Inside a scooter clutch, three shoes come to rest on rubber rings. This pin holds one ring under the drive plate.

The plate is 3 mm thick, with a 4 mm hole countersunk at 90 degrees to 7 mm on its upper face. Below the plate hangs the ring: 6 mm bore, 9 mm outside, 5.5 mm long. It sits in a groove of the shoe whose floor is 5.4 mm below the plate, and the shoe slides past by a few millimetres, so no metal may touch that floor.

At rest the shoe leans on the ring with 40 N, about 3 mm below the plate, and it knocks against it whenever the engine slows. Quantity: 300,000 a year.

The load is small: 40 N at 3 mm bends the 4 mm neck with 120 N mm, only 19 MPa. At 300,000 a year, quick making and a lasting hold matter more than strength, so this is a headed pin in soft C10C, phosphated and riveted.

The stud is 6 mm in diameter to fill the ring's bore. Its shoulder, 1 mm wide, bears against the underside of the plate. It is 4.5 mm long and so ends 0.9 mm above the groove's floor, where only rubber touches the shoe. The floor itself keeps the ring on, so the stud needs no head at that end, just a 0.5 mm chamfer to lead the ring on.

The neck's upper end is set into the countersink as a 5.4 mm head, level with the plate's top. The 45 degree seat under it stops the pin from pulling through.

CAD program (FreeCAD, mm):

```python
"""Damper pin."""

import FreeCAD as App
import Part
from FreeCAD import Vector

PLATE_T = 3
CHAMFER = 0.5
STUD_HEAD_D = 5.4
STUD_SINK_D = 7
STUD_D = 6
STUD_TENON_D = 4
STUD_L = 4.5


def turned(*points):
    """A solid of revolution about z, from (radius, z) corners."""
    corners = [Vector(r, 0, z) for r, z in points]
    profile = Part.Face(Part.makePolygon(corners + corners[:1]))
    return profile.revolve(Vector(0, 0, 0), Vector(0, 0, 1), 360)


sink = PLATE_T - (STUD_SINK_D - STUD_TENON_D) / 2
pin = turned((0, -STUD_L), (STUD_D / 2 - CHAMFER, -STUD_L), (STUD_D / 2, CHAMFER - STUD_L), (STUD_D / 2, 0), (STUD_TENON_D / 2, 0), (STUD_TENON_D / 2, sink),
             (STUD_HEAD_D / 2, sink + (STUD_HEAD_D - STUD_TENON_D) / 2), (STUD_HEAD_D / 2, PLATE_T), (0, PLATE_T))
rim = [e for e in pin.Edges if isinstance(e.Curve, Part.Circle) and abs(e.Curve.Center.z - PLATE_T) < 1e-6]
result = pin.makeFillet(CHAMFER, rim)
Part.show(result)
```
